A lift carriage with 600 mm of stroke needs a flag that blocks a slot sensor when it overruns either end. Datum: x and y from the machine's axis; z from the base, with the carriage at the bottom of its stroke.

- The flag lies on the carriage's side face, x 105.5, which has M3 threads at y 116, z 136 and 150.
- Sensor slots: x 103.75 to 108.75, open at y 167, closed at y 178. Beams at z 129 and 757.
- Each sensor must trip 2 mm beyond the stroke and stay blocked until the carriage stops dead, 16 mm beyond it.
- It passes the slots at 500 mm/s without touching.
- Cleanroom; 120 a year.

The trip points fix the two edges. The lower one must be 2 mm above the lower beam, at z 131; the upper one at 757 - 600 - 2 = 155. That makes the flag 24 mm high. After tripping, the carriage can run 14 mm further, so the beam stays blocked with 10 mm to spare.

A thickness of 1.5 mm puts the flag in the middle of the 5 mm slot, with 1.75 mm on each side. It reaches y 175: 8 mm into the slot and 3 mm short of its end.

Flat 304 sheet, laser-cut and tumbled, needs no coating that could flake. Two 3.4 mm holes stand 8 mm from the front edge.

The model, in OpenSCAD:

```openscad
// Limit flag, drawn flat: x is the machine's y, y is the height, and z = 0 lies on the carriage's side face.
//
// Heights are for the carriage at rest on its lower buffers, 8 mm below the bottom of its stroke: add 8 for the brief's z.

$fn = 96;

FLAG_T = 1.5;
FLAG_Z = 135;
FLAG_H = 24;
FLAG_Y = [108, 175];
CLEARANCE_M3 = 3.4;
eps = 0.01;

FLAG_POINTS = [for (side = [-1, 1]) [FLAG_Y[0] + 8, FLAG_Z + side * 7]];

module oblong(x0, x1, y0, y1, r) {
    translate([x0 + r, y0 + r])
        offset(r = r)
            square([x1 - x0 - 2 * r, y1 - y0 - 2 * r]);
}

difference() {
    linear_extrude(height = FLAG_T)
        oblong(FLAG_Y[0], FLAG_Y[1], FLAG_Z - FLAG_H / 2, FLAG_Z + FLAG_H / 2, 1);

    // Clearance holes
    for (p = FLAG_POINTS)
        translate([p[0], p[1], -eps])
            cylinder(d = CLEARANCE_M3, h = FLAG_T + 2 * eps);
}
```
